When a robot's arm overruns its upward range, a lug on its hub hits a plastic buffer. This part backs the buffer. Datums are the shoulder's axis, the carrier's front face, and the radius through the buffer's tip (0°), from which angles run clockwise as seen from the front.

- Buffer: 30 mm across, 32 mm long, with an M8 stud 10 mm long. Its axis is square to the 0° radius, 92 mm from the shoulder's axis and 21 mm in front of the carrier. It pushes away from 0°.
- Worst blow: 41 kN along the buffer.
- The carrier is 10 mm thick. Behind it, the housing has solid metal between radii of 92 and 118 mm. Both will be drilled to suit, up to 19 mm into the housing.
- Room: from 70 to 118 mm radius, up to 40 mm in front of the carrier. Another part begins at 64°.
- It must come off from the front, and withstand jets and chlorinated cleaners.
- 600 a year, three on each robot.

A blow of 41 kN, 21 mm above the mounting face, both shears the block off its seat and tips it. I give each effect its own fastener.

The block is milled from sawn 316: a ring segment from 80 to 113 mm radius that ends at 58°. Its foot is 26 mm thick, so the buffer's axis at 21 mm pushes into solid metal. A 13 mm wall rises to 37 mm and backs the buffer's full height. The M8 hole for its stud is threaded 12 mm deep. Its 6.8 mm core hole goes 14.5 mm deep, 1.5 mm past the wall, and reaches 24.4 mm in front of the carrier. This sets the foot's thickness: at 24 mm the hole would break 0.4 mm through the foot's top and let jets in behind the stud, while 26 mm leaves 1.6 mm over the hole.

Two 10 mm dowel holes at 26° and 43° take the shear. The first dowel sees an estimated 29 kN, or 29,000/78.5 = 370 MPa, which calls for hardened pins. Two 11 mm holes at 34.5° and 51.5° take M10 screws against the tipping. All four lie on a 102 mm radius, over the housing's solid metal.

The corners seen from the front are rounded by 2 mm for cleaning.

The part in CadQuery (millimetres):

```python
"""Upper stop. z is the shoulder's axis and runs toward the carrier, whose front face is at z = 70; 0 degrees is the x axis."""

from math import cos, radians, sin, tan
import cadquery as cq

COARSE = {3: 0.5, 4: 0.7, 5: 0.8, 6: 1, 8: 1.25, 10: 1.5, 12: 1.75}
CLEAR = {3: 3.4, 4: 4.5, 5: 5.5, 6: 6.6, 8: 9, 10: 11, 12: 13.5, 16: 17.5}


def polar(radius, angle):
    return (radius * cos(radians(angle)), radius * sin(radians(angle)))


CARRIER_D = 226
CARRIER_Z = 70
CARRIER_BOLT_R = 102
BUFFER_L = 32
BUFFER_R = 92
BUFFER_Z = 49
BUFFER_STUD = 10
STOP_INNER_R, STOP_END, STOP_WALL, STOP_H, STOP_FOOT = 80, 58, 13, 37, 26  # degrees count from the buffer's tip; the foot covers the end of the stud's hole
STOP_BOLTS, STOP_PINS = (34.5, 51.5), (26, 43)  # of a buffer's 41 kN, the first dowel takes 29 kN in shear, the first screw 22 kN of prying
STOP_PIN_D = 10
STOP_PIN_IN = 12

front = cq.Workplane("XY", origin=(0, 0, CARRIER_Z))

# Seen along the shoulder's axis, with the buffer's tip on the x axis.
sector = (
    front.polyline([(BUFFER_L / tan(radians(STOP_END)), BUFFER_L), (CARRIER_D, BUFFER_L), polar(CARRIER_D, STOP_END)])
    .close()
    .extrude(-STOP_H)
)
part = (
    front.circle(CARRIER_D / 2)
    .circle(STOP_INNER_R)
    .extrude(-STOP_H)
    .intersect(sector)
    .edges("|Z")
    .fillet(2)
)

# the foot behind the wall
part = part.cut(
    cq.Workplane("XY", origin=(0, BUFFER_L + STOP_WALL + CARRIER_D / 2, CARRIER_Z - STOP_H))
    .box(CARRIER_D, CARRIER_D, STOP_H - STOP_FOOT, centered=(True, True, False))
)

# clearance holes for the M10 screws
part = (
    part.faces(">Z")
    .workplane(origin=(0, 0, CARRIER_Z))
    .pushPoints([polar(CARRIER_BOLT_R, a) for a in STOP_BOLTS])
    .hole(CLEAR[10])
)

# M8 thread for the buffer's stud, with its core drilled two pitches deeper
part = (
    part.faces("<Y")
    .workplane(origin=(BUFFER_R, BUFFER_L, BUFFER_Z))
    .cboreHole(round(8 - COARSE[8] + 0.01, 1), 8, BUFFER_STUD + 2, BUFFER_STUD + 2 + 2 * COARSE[8])
)

# reamed holes for the dowels
part = (
    part.faces(">Z")
    .workplane(origin=(0, 0, CARRIER_Z))
    .pushPoints([polar(CARRIER_BOLT_R, a) for a in STOP_PINS])
    .hole(STOP_PIN_D, STOP_PIN_IN + 0.5 + 0.6)
)

result = part
```
